The right foot of a toy dinosaur needs a set of three toes. It also hides a small roller under the foot and keeps the roller's pin in place.

Datum: the floor under the roller's axis, in the middle of the set.
- Roller: 16 mm across, 5 mm wide, axis 8 mm up.
- Its 2 x 10 mm pin lies in open slots of a 2 mm tongue, flush with the tongue's top at 9 mm.
- The tongue is 20 mm wide at the screws and 13.6 mm at the axis, and ends 2.8 mm ahead of the axis. It forks round the roller with 5.6 mm between its prongs, and a pad beneath it reaches down to 5.5 mm.
- Two 2.3 x 8 mm tapping screws come up through the tongue, 9 mm behind the axis and 6.25 mm to each side, their heads bearing 7 mm up.
- The leg's front face lies 13 mm behind the axis near the floor, 21 mm at a height of 25 and 31.5 mm at 37.
- Stay 4 mm off the floor and within 25 mm to each side.
- The toy may drive the toes against furniture with 3.3 N.

200,000 a year.

Three claws 12.5 mm apart make one ABS injection moulding, cored from below with 1.5 mm walls. The roller stands up inside the hollow middle claw, so it needs no housing.

Two ribs, 1.6 mm thick, come down beside the roller to 0.05 mm above the pin. Screwing on the toes thus shuts the pin in its slots, and the roller needs no fastener of its own. The ribs also take the push when a child presses the toy down.

Two bosses stand on the tongue, with 1.9 mm pilots that run deeper than the screws' tips. The back of the set follows the leg's front with a gap of 0.3 mm. The two screws thus take the 3.3 N alone: 1.65 N each if the middle claw hits, and 3.3 x 18.75 / 12.5 = 5 N on the nearer one if a chair leg catches an outer claw. Both are light loads; only a much harder knock, which shifts the toes by 0.3 mm, passes into the leg as well.

The rim is 5.5 mm above the floor, and an arch under the claws lifts their middle further.

The model, in CadQuery:

```python
"""Toes right. X runs forward and Z up from the floor. The origin lies in the middle of the set, 53 mm behind the roller's axis."""

import math
import cadquery as cq

THIN = 1.5
DRAFT, LEAST_DRAFT = 1.5, 0.7
PILOT = 1.9
BOSS = 4.8
FOOT = [(-53, 4, 40, 4, 63, 10), (-53.5, 15, 38.5, 15, 63.5, 10), (-50, 25, 32, 25, 63, 9), (-47, 37, 21.5, 37, 61.8, 7),
        (-46.5, 48, 11, 48, 59.3, 6), (-41, 60, 2, 60, 50, 4.5), (-35, 72, -5, 72, 33, 3.5)]
FOOT_BOW = 0.13                                      # the crown of the leg's outer face
SOLE, SOLE_T = 7, 2                                  # the height of the tongue's underside, and its thickness
TOE_Y, TOE_PITCH, TOE_RIM = 34, 12.5, 5.5
CLAWS = [(-TOE_PITCH, 43.5, 72, 28), (0, 47, 74.5, 33.5), (TOE_PITCH, 43.5, 72, 28)]      # y, root, tip, height
TOE_SCREWS = 44, TOE_PITCH / 2
ROLLER_W = 5
TOE_ROLLER = 53
ROLLER_GAP = ROLLER_W / 2 + 0.3                      # half the room between what carries its pin


def tan(degrees):
    return math.tan(math.radians(degrees))


def quarter(n, count):
    """Points at even steps on a quarter outline from (1, 0) to (0, 1). n: 2 is a circle, 3 full, 6 nearly square."""
    fine = [(math.cos(t) ** (2 / n), math.sin(t) ** (2 / n)) for t in (k * math.pi / 800 for k in range(400))] + [(0, 1)]
    run = [0.0]
    for a, b in zip(fine, fine[1:]):
        run.append(run[-1] + math.dist(a, b))
    out, i = [], 0
    for s in (run[-1] * k / count for k in range(count)):
        while run[i + 1] <= s:
            i += 1
        f = (s - run[i]) / (run[i + 1] - run[i])
        out.append(tuple(a + (b - a) * f for a, b in zip(fine[i], fine[i + 1])))
    return out + [(0, 1)]


def arch(a, b, high, n, lean, bow=0.0):
    """A section that stands on the chord a to b of the parting and rises along Z. Its flanks lean in, and bow crowns its top."""
    centre, half = (a + b) * 0.5, (b - a) * 0.5
    lean = min(lean * high / half.Length, 0.5)
    flank = [(1, 0), *((min(u * 1.004, 1), min(v * 1.004, 1)) for u, v in quarter(n, 9)[1:-1])]
    flank[1] = (1, flank[1][1] * 0.6)
    poles = [(-u, v) for u, v in flank] + [(0, (3 - flank[-1][1]) / 2)] + flank[::-1]
    poles = [centre + half * (u * (1 - lean * v)) + cq.Vector(0, 0, high * v * (1 - bow * u * u)) for u, v in poles]
    # the points of the uniform cubic B-spline at its 17 knots
    knots = [
        poles[0],
        poles[1] * (1 / 4) + poles[2] * (7 / 12) + poles[3] * (1 / 6),
        *((p + q * 4 + r) * (1 / 6) for p, q, r in zip(poles[2:-4], poles[3:-3], poles[4:-2])),
        poles[-2] * (1 / 4) + poles[-3] * (7 / 12) + poles[-4] * (1 / 6),
        poles[-1],
    ]
    tangents = [(poles[1] - poles[0]) * 3, (poles[-1] - poles[-2]) * 3]
    curve = cq.Edge.makeSpline(knots, tangents=tangents, parameters=[float(k) for k in range(17)], scale=False)
    return cq.Wire.assembleEdges([curve, cq.Edge.makeLine(poles[-1], poles[0])])


def even(rows, count):
    """Rows at even steps, on curves that pass through the given ones and never overshoot them."""
    steps = [math.dist(a[:5], b[:5]) for a, b in zip(rows, rows[1:])]
    rates = [[(v - u) / h for u, v in zip(a, b)] for a, b, h in zip(rows, rows[1:], steps)]
    slopes = [rates[0], *([2 * p * q / (p + q) if p * q > 0 else 0 for p, q in zip(a, b)] for a, b in zip(rates, rates[1:])), rates[-1]]
    out = []
    for i in range(count):
        s, k = i * sum(steps) / (count - 1), 0
        while k < len(steps) - 1 and s > steps[k]:
            s, k = s - steps[k], k + 1
        t, h = s / steps[k], steps[k]
        out.append([(1 + 2 * t) * (1 - t) ** 2 * a + t * (1 - t) ** 2 * h * p + t * t * (3 - 2 * t) * b + t * t * (t - 1) * h * q
                    for a, b, p, q in zip(rows[k], rows[k + 1], slopes[k], slopes[k + 1])])
    return out


def trunk(rows, wall=0.0, count=8, bow=0.0):
    """Half of a limb, lofted through its rows. A negative wall makes it larger all round."""
    rows, sections = even(rows, count), []
    for k, (x0, y0, x1, y1, high, n) in enumerate(rows):
        before, after = rows[max(k - 1, 0)], rows[min(k + 1, count - 1)]
        a, b = cq.Vector(x0, y0, 0), cq.Vector(x1, y1, 0)
        across = (b - a).normalized()
        runs = [cq.Vector(after[i] - before[i], after[i + 1] - before[i + 1], 0) for i in (0, 2)]
        steep = [min(1 / run.normalized().cross(across).Length, 2) for run in runs]
        rise = min(math.hypot(1, 2 * (after[4] - before[4]) / sum(run.cross(across).Length for run in runs)), 2)
        sections.append(arch(a + across * (wall * steep[0]), b - across * (wall * steep[1]), high - wall * rise, n, tan(DRAFT) * max(steep), bow))
    return cq.Workplane(obj=cq.Solid.makeLoft(sections))


def slab(x0, x1, y0, y1, z0, z1, draft):
    """A block that narrows by the draft from z0 to z1."""
    long, wide, by = abs(x1 - x0), abs(y1 - y0), tan(draft) * (z1 - z0)
    return (
        cq.Workplane("XY", origin=((x0 + x1) / 2, (y0 + y1) / 2, z0))
        .rect(long, wide)
        .workplane(offset=z1 - z0)
        .rect(long - 2 * by, wide - 2 * by)
        .loft(ruled=True)
    )


def post(x, y, d, z0, z1, draft=LEAST_DRAFT):
    """A round post of diameter d at z0, which narrows by the draft toward z1."""
    high = z1 - z0
    return cq.Workplane(obj=cq.Solid.makeCone(d / 2, d / 2 - tan(draft) * high, high, cq.Vector(x, y, z0)))


def trim(body, point, normal):
    """The body without what lies beyond the plane."""
    return body.cut(cq.Workplane(cq.Plane(origin=point, normal=normal)).rect(400, 400).extrude(200))


def facets(points):
    """A point and the outward normal of each facet of the points' convex hull, except its base."""
    out = []
    for i, a in enumerate(points):
        for j, b in enumerate(points[:i]):
            for c in points[:j]:
                across = (b - a).cross(c - a).normalized()
                for normal in (across, across * -1):
                    if (normal.z > -0.99 and all(normal.dot(p - a) < 1e-6 for p in points)
                            and not any(normal.dot(other) > 1 - 1e-9 for _, other in out)):
                        out.append((a, normal))
    return out


def faceted(points, wall=0.0, floor=0.0):
    """A block with flat facets through the points, whose flanks run down to the parting with draft. With a wall: its room."""
    flat = [cq.Vector(x, y, 0) for x, y, _ in points]
    centre = sum(flat, cq.Vector(0, 0, 0)) * (1 / len(flat))
    feet = [f + (f - centre).normalized() * ((p[2] - floor + 2) * tan(3)) + cq.Vector(0, 0, floor - 2) for f, p in zip(flat, points)]
    block = cq.Workplane("XY", origin=(centre.x, centre.y, floor - (wall > 0))).box(120, 120, 60, centered=(True, True, False))
    for point, normal in facets([cq.Vector(*p) for p in points] + feet):
        block = trim(block, point - normal * wall, normal)
    return block


def claw(root, tip, top, rim, widths, ridge, wall, edge=1.3):
    """A blade that rises from the rim to a ridge and curves down to its tip. widths: half widths at root and tip."""
    x0, x1, high, foot = root + wall, tip - wall * 1.1, top - wall, rim - (wall > 0)
    blade = (
        cq.Workplane("XZ")
        .moveTo(x0, high)
        .bezier([(x0 + (x1 - x0) * 0.62, high), (x1 - 0.4, foot + (high - foot) * 0.55), (x1, foot)], includeCurrent=True)
        .lineTo(x0 - 0.7, foot)
        .close()
        .extrude(20, both=True)
    )
    flank = cq.Vector(0, ridge - widths[0], top - rim).cross(cq.Vector(tip - root, widths[1] - widths[0], 0))
    for way in (1, -1):
        blade = trim(blade, cq.Vector(root, way * (widths[0] - wall), rim), cq.Vector(flank.x, way * flank.y, flank.z))
    if not wall:
        blade = blade.edges("not %LINE").fillet(edge)
    return blade


def foot_front():
    """The front of the right foot, seen from its toes."""
    foot = trunk(FOOT, -0.3, 9, FOOT_BOW).rotate((0, 0, 0), (1, 0, 0), 90).translate((0, TOE_Y, 0))
    return foot.intersect(slab(10, 50, -30, 30, 4.5, 45, 1))


def masses(wall):
    """The claws, their knuckles and the block that joins them. With a wall: the room inside."""
    form = cq.Workplane("XY")
    for y, root, tip, top in CLAWS:
        form = form.union(claw(root, tip, top, TOE_RIM, (6.4, 4.2), 3.5, wall).translate((0, y, 0)))
        knuckle = [(x, y + way * half, z) for x, half, z in ((16, 3.2, top + 0.5), (16, 5.2, top - 3), (root + 3, 2.4, top - 6), (root + 3, 4.4, top - 9.5)) for way in (-1, 1)]
        form = form.union(faceted(knuckle, wall, TOE_RIM))
    return form.union(slab(30, 58 - wall, wall - TOE_PITCH - 2, TOE_PITCH + 2 - wall, TOE_RIM - (wall > 0), 12 - wall, 2))


skin = masses(0)
for way in (-1, 1):
    skin = skin.union(post(TOE_SCREWS[0], way * TOE_SCREWS[1], BOSS + 0.3, 10, 17, 1))

# the arch under the claws
under = cq.Workplane("XZ", origin=(0, 30, 0)).polyline([(47, 4.5), (62, 8.6), (70.5, 4.5)]).close().extrude(60).edges(">Z").fillet(14)

hollow = masses(THIN).union(foot_front()).union(under)
for way in (-1, 1):      # ribs that shut the roller's pin in its slots, and the screws' bosses
    hollow = (
        hollow
        .cut(slab(TOE_ROLLER - 0.8, TOE_ROLLER + 0.8, way * ROLLER_GAP, way * 8, SOLE + SOLE_T + 0.05, 26, -0.5))
        .cut(post(TOE_SCREWS[0], way * TOE_SCREWS[1], BOSS, SOLE + SOLE_T, 18, -0.5))
        .union(post(TOE_SCREWS[0], way * TOE_SCREWS[1], PILOT, SOLE, 15.6))
    )

result = skin.cut(hollow)
```
